Carry the idler of a toothed belt at the front of a linear axis, and let the belt be tensioned.

Datum: channel floor, below the idler axis; y points back towards the drive, in mm.
- The floor channel is 56 wide and 5 deep, and the part slides along it.
- Idler shaft: across the channel, 28 above the floor, 42 long, with ends 11.96 in diameter.
- Pulley: 28.5 wide over its flanges, 40.7 across with the belt.
- The belt pulls towards +y with up to 1.1 kN.
- An end plate stands at y = −26. Four M5 bolts come through it at x = ±21.5, 15.5 and 40.5 above the floor.
- Rail blocks leave 44 between them. They normally stop at y = 21, and come to about y = 2 in a crash.
- Oily air; 300 a year.

The shaft must go in with its pulley and bearings already on it, so the part is a fork with open slots. The 12 mm slots open towards the end plate, and the belt pulls the shaft into their closed ends. Two M3 set screws from above hold it while the belt is slack.

The fork is milled from 6061. Its gap is 31 mm, 1.25 mm clear on each side of the pulley, and its 6 mm base passes under the belt with 1.7 mm to spare.

The front is 55.7 mm wide, so the channel guides it, and has room for four M5 threads 16 mm deep. From y = −2 back it narrows to 43 mm, because in a crash the rail blocks come alongside. Each arm is 6 mm thick there and bears the shaft at about 8 MPa. The front face stops 4 mm short of the end plate, which is the travel for tensioning.

CAD program (FreeCAD, mm):

```python
"""Tension block. The idler shaft lies in its open slots; four bolts through the end plate pull it along the channel. Its narrow end passes between the rail blocks."""

import math
import FreeCAD as App
import Part
from FreeCAD import Vector


def pm(a):
    return -a, a


def grid(us, vs):
    return [(u, v) for u in us for v in vs]


def row(count, pitch, middle=0):
    return [middle + (k - (count - 1) / 2) * pitch for k in range(count)]


def shifted(points, du=0, dv=0):
    return [(u + du, v + dv) for u, v in points]


PITCH = {3: 0.5, 4: 0.7, 5: 0.8, 6: 1.0, 8: 1.25, 10: 1.5, 12: 1.75, 20: 2.5}
CHANNEL_W = 56
CHANNEL_Z = 6
REACH_AXIS_Z = 34
IDLER_END = 12
FORK_GAP, FORK_Y, FORK_BASE, FORK_H, FORK_STEP_Y, FORK_NARROW = 31, (-22, 12), 6, 46, -2, 43
TENSION_SCREWS = grid(pm(21.5), row(2, 25, REACH_AXIS_Z))


def block(x, y, z):
    return Part.makeBox(x[1] - x[0], y[1] - y[0], z[1] - z[0], Vector(x[0], y[0], z[0]))


def tapped(d, depth, spots, face, through=False):
    """Cutters for tapped holes at spots on the face that looks along face."""
    section = [(0, 0), (d / 2, 0), (d / 2, -depth)]
    if through:
        section.append((0, -depth))
    else:
        drill = round(d - PITCH[d], 1)
        drill_depth = depth + 2 * PITCH[d]
        section += [(drill / 2, -depth), (drill / 2, -drill_depth),
                    (0, -drill_depth - drill / 2 / math.tan(math.radians(70)))]
    points = [Vector(r, 0, z) for r, z in section]
    profile = Part.Face(Part.makePolygon(points + points[:1]))
    cutter = profile.revolve(Vector(0, 0, 0), Vector(0, 0, 1), 360)
    turn = App.Rotation(Vector(0, 0, 1), face)
    return [cutter.transformed(App.Placement(spot, turn).toMatrix()) for spot in spots]


FORK_W, FORK_AXIS = CHANNEL_W - 0.3, REACH_AXIS_Z - CHANNEL_Z
FORK_SET_SCREWS = tapped(3, FORK_H - FORK_AXIS - IDLER_END / 2 + 0.5,
                         [Vector(x, y, FORK_H) for x, y in grid(pm((FORK_NARROW + FORK_GAP) / 4), [0])],
                         Vector(0, 0, 1), through=True)
FORK_HOLES = FORK_SET_SCREWS + tapped(5, 16,
                                      [Vector(x, FORK_Y[0], z) for x, z in shifted(TENSION_SCREWS, 0, -CHANNEL_Z)],
                                      Vector(0, -1, 0))

p = block(pm(FORK_W / 2), (FORK_Y[0], FORK_STEP_Y), (0, FORK_H))
p = p.fuse(block(pm(FORK_NARROW / 2), (FORK_STEP_Y, FORK_Y[1]), (0, FORK_H))).removeSplitter()
p = p.cut(block(pm(FORK_GAP / 2), FORK_Y, (FORK_BASE, FORK_H)))

x, r = -FORK_W / 2, IDLER_END / 2
a = Vector(x, 2 * FORK_Y[0], FORK_AXIS - r)
b = Vector(x, 0, FORK_AXIS - r)
c = Vector(x, 0, FORK_AXIS + r)
d = Vector(x, 2 * FORK_Y[0], FORK_AXIS + r)
slot = Part.Wire([
    Part.LineSegment(a, b).toShape(),
    Part.Arc(b, Vector(x, r, FORK_AXIS), c).toShape(),
    Part.LineSegment(c, d).toShape(),
    Part.LineSegment(d, a).toShape(),
])
p = p.cut(Part.Face(slot).extrude(Vector(FORK_W, 0, 0)))

for hole in FORK_HOLES:
    p = p.cut(hole)

result = p
Part.show(result)
```
